All load between a running robot's pelvis and its torso passes through this one piece. Origin on the hip pitch axis in the robot's middle; y forward, z up, in mm.

- Below: the pelvis's flat face, centred at y −22.6, z 138.6, tilted 45° so that it looks up and forward. On it, measured across and along the slope: four 6.6 holes at (±13, ±24), screwed from below, and two 6 mm dowels at (0, ±12), standing out 8.
- Above: a level deck, underside at z 218, with four M5 screws from above at x ±13, y −32 and 26.
- Two 6 mm cables cross from side to side near y 11, z 163 and 172.
- Loads: 900 N on one foot, 110 to the side; 150 N m about the hip axis.
- 500 a year, each as light as is sensible.

A solid wedge between the two faces would be strong and far too heavy. I mill 7075, 38 mm wide, and open it from the side. That leaves a thick foot, a head and two upright walls, and the window is also the cables' way across.

The foot stays about 18 mm thick, for M6 threads 15 deep and the dowels. The head keeps 14.5 mm where the M5 threads go in, and only 5 between them.

The walls are about 6.5 mm thick. A landing to one side bends them across their width with 900 × 0.110 = 99 N m. Together they have 2 × 6.5 × 38² / 6 = 3,130 mm³, which gives 32 MPa. The 150 N m about the hip axis pulls one wall and presses the other: 150 / 0.0775 = 1.9 kN on 247 mm², or 8 MPa where they stand upright.

The front wall's lower end slants back to the foot at 45°, and at its root the 1.9 kN passes 13 mm beside the wall's middle. With no help from the head that bends it with 1.9 × 13 = 25 N m. On 38 × 6.8² / 6 = 293 mm³ this is 85 MPa, or 90 with the force along the slant. Even with the side landing's 32 on top, 7075-T6 bears it: it yields near 500 MPa and lasts some 5 × 10⁸ reversals at 160.

The outline is the same through the whole width, so outside and window are cut in one setting. The window's corners have an 8.5 mm radius, for a stout cutter.

The part in CadQuery (millimetres):

```python
"""Waist post. From the pelvis's slanted bridge up to the deck."""

import math
import cadquery as cq

HIP_TILT = 45
HIP_CROSS = 114
BRIDGE_TOP = 82
BRIDGE_SCREWS = [(x, y) for x in (-13, 13) for y in (-24, 24)]
BRIDGE_DOWELS = [(0, -12), (0, 12)]
DECK_Z = 218
WAIST_HALF, WAIST_SCREWS = 19, [(x, y) for x in (-13, 13) for y in (-32, 26)]


def polar(radius, angle):
    return radius * math.cos(math.radians(angle)), radius * math.sin(math.radians(angle))


HIP_PLANE = cq.Plane((0, *polar(HIP_CROSS, 90 + HIP_TILT)), (1, 0, 0), (0, *polar(1, HIP_TILT)))  # parallel to the pelvis's face and 82 under it, looking up and forward

bridge = cq.Workplane(HIP_PLANE).workplane(offset=BRIDGE_TOP).plane
rear, fore = [bridge.toWorldCoords((0, y, 0)).toTuple()[1:] for y in (-36, 36)]

post = (
    cq.Workplane("YZ")
    .polyline([rear, fore, (36, fore[1] + 36 - fore[0]), (36, DECK_Z), (rear[0], DECK_Z)])
    .close()
    .extrude(WAIST_HALF, both=True)
)
window = (
    cq.Workplane("YZ")
    .polyline([(-33, 195), (-33, 187), (11, 143), (21, 153), (21, 195)])
    .close()
    .offset2D(8.5, "arc")
    .extrude(WAIST_HALF, both=True)
)
upper_window = (
    cq.Workplane("YZ")
    .center((-25 + 19) / 2, (180 + DECK_Z - 5) / 2)
    .rect(19 + 25, DECK_Z - 5 - 180)
    .extrude(WAIST_HALF, both=True)
    .edges("|X")
    .fillet(8.5)
)
bridge_screws = cq.Workplane(bridge).pushPoints(BRIDGE_SCREWS).circle(6 / 2).extrude(15)
bridge_dowels = cq.Workplane(bridge).pushPoints(BRIDGE_DOWELS).circle(6 / 2).extrude(9)
waist_screws = (
    cq.Workplane("XY", origin=(0, 0, DECK_Z))
    .pushPoints(WAIST_SCREWS)
    .circle(5 / 2)
    .extrude(-13)
)

result = (
    post.cut(window)
    .cut(upper_window)
    .cut(bridge_screws)
    .cut(bridge_dowels)
    .cut(waist_screws)
)
```
